Palm pad for the handle of a pair of pliers.

Datum: pivot at (0, 0), x towards the handle end, y outwards from the shut tool's centre line, z = 0 at mid-thickness.

- It sits on a firm sleeve of polyester elastomer, which is still on its mould core when the pad is made.
- The sleeve's bed runs through (11, 13), (15, 10.5), (21, 10), (36, 13.5), (47, 17.5), (60, 23), (74, 27), (96, 28.5) and (109, 26.5) at z = 0, runs on towards (130, 20.5), and falls away by 2° to both sides.
- Two ribs stand on the bed, 6.5 mm wide and 0.7 mm high, from about x = 19 to 53 and x = 81 to 121.
- The sleeve is 14 to 15 mm thick along most of its length; the pad must meet its sides flush.
- The hand squeezes with up to 400 N, often oily. No hard edges, no peeling.
- Outer limit: y = 35 mm.
- 40,000 are needed a year.

The pad spreads the squeeze over the palm: 400 N on roughly 100 by 10 mm is about 0.4 MPa. A thermoplastic elastomer of 60 Shore A is soft enough to yield there, in a grade that bonds to the sleeve. It is moulded straight onto the sleeve as a second shot, so there is no glue and no loose edge to lift.

The inner face copies the bed and its two ribs, which key the pad in addition to the bond. The outer face is a smooth crown that runs into the sleeve's sides without a step.

Over the middle of the grip the pad is about 2 mm thick. Towards the handle end it grows to about 4 mm, where slight sink may show. Its front end follows the slanted mouth of the grip, with the edge rounded to 1.5 mm so that it does not cut into the hand.

CAD program (FreeCAD, mm):

```python
"""Cushion."""

from math import cos, pi, radians, sin

import FreeCAD as App
import Part
from FreeCAD import Vector

GRIP_T = 15
GRIP_SHAPE = [(0, 0), (0, 0.9), (0.04, 1.15), (0.12, 1.05), (0.78, 1.05), (1, 0.62), (1, 0)]
GRIP_ROWS = [
    (19, 1, 8, 12, 13.5), (25, 0.5, 14, 12.5, 14), (30, 0.5, 20, 12, 14), (38, 1.5, 32, 15, 14.5),
    (54, 7.5, 50, 21, GRIP_T), (76, 16, 73, 29.5, GRIP_T), (92, 17.5, 92, 31, GRIP_T), (106, 16, 108, 30.5, GRIP_T),
    (115, 14, 117, 29, GRIP_T), (121.5, 13, 123.5, 27, GRIP_T), (125.5, 15, 127, 24, 10), (127.5, 18, 127.5, 21, 3.5),
]
MOUTH, MOUTH_R = [(11, 13), (17, 4.5), (26, -0.5)], 1.5
CUSHION_EDGE = [(11, 13), (15, 10.5), (21, 10), (36, 13.5), (47, 17.5), (60, 23), (74, 27), (96, 28.5), (109, 26.5), (130, 20.5)]
BED_DRAFT, KEY_W, KEY_H, KEY_SPANS = 2, 6.5, 0.7, [(0.07, 0.36), (0.6, 0.93)]


def lofted(rows, shape):
    """A smooth body along the rows, whose corners are rounded off."""
    for _ in range(2):
        cuts = [[p + (q - p) * t for p, q in zip(a, b)] for a, b in zip(rows, rows[1:]) for t in (0.25, 0.75)]
        rows = [rows[0], *cuts[1:-1], rows[-1]]
    sections = []
    for x0, y0, x1, y1, height in rows:
        inner, outer, up = Vector(x0, y0, 0), Vector(x1, y1, 0), Vector(0, 0, height / 2)
        halves = []
        for side in (1, -1):
            curve = Part.BezierCurve()
            curve.setPoles([inner + (outer - inner) * u + up * (side * v) for u, v in shape[::side]])
            halves.append(curve.toShape())
        sections.append(Part.Wire(halves))
    return Part.makeLoft(sections, True, False, False, 8)


def grip_body():
    """Sleeve and cushion together, with the slanted, rounded mouth."""
    start, middle, end = [Vector(x, y, -GRIP_T) for x, y in MOUTH]
    arc = Part.Arc(start, middle, end).toShape()
    back = Part.makePolygon([end, Vector(0, end.y, -GRIP_T), Vector(0, start.y, -GRIP_T), start])
    mouth = Part.Face(Part.Wire([arc, *back.Edges])).extrude(Vector(0, 0, 2 * GRIP_T))
    body = lofted(GRIP_ROWS, GRIP_SHAPE).cut(mouth)
    rim = [edge for face in body.Faces if isinstance(face.Surface, Part.Cylinder) for edge in face.Edges]
    return body.makeFillet(MOUTH_R, rim)


def cushion_room():
    """All that lies outside the drafted bed on which the cushion is moulded."""
    points = [Vector(x, y, 0) for x, y in CUSHION_EDGE]
    first, last, far = points[0], points[-1], 3 * GRIP_T
    curve = Part.BSplineCurve()
    curve.interpolate(points)
    bed = curve.toShape()
    rest = Part.makePolygon([last, Vector(last.x, far, 0), Vector(first.x, far, 0), first])
    outline = Part.Wire([bed, *rest.Edges])
    draft = Vector(0, -sin(radians(BED_DRAFT)), cos(radians(BED_DRAFT)))
    half = Part.Face(outline).extrude(draft * GRIP_T)
    room = half.fuse(half.mirror(Vector(0, 0, 0), Vector(0, 0, 1)))
    for start, end in KEY_SPANS:  # ribs on the sleeve key the cushion
        key = curve.toShape(bed.getParameterByLength(bed.Length * start), bed.getParameterByLength(bed.Length * end))
        origin, along, up = key.valueAt(key.FirstParameter), key.tangentAt(key.FirstParameter), Vector(0, 0, 1)
        ellipse = Part.Ellipse(origin + up * (KEY_W / 2), origin + along.cross(up) * KEY_H, origin)
        profile = Part.Wire([ellipse.toShape(pi / 2, 5 * pi / 2)])  # the seam runs below the bed
        room = room.cut(Part.Wire([key]).makePipeShell([profile], True, False))
    return room


result = grip_body().common(cushion_room())
Part.show(result)
```
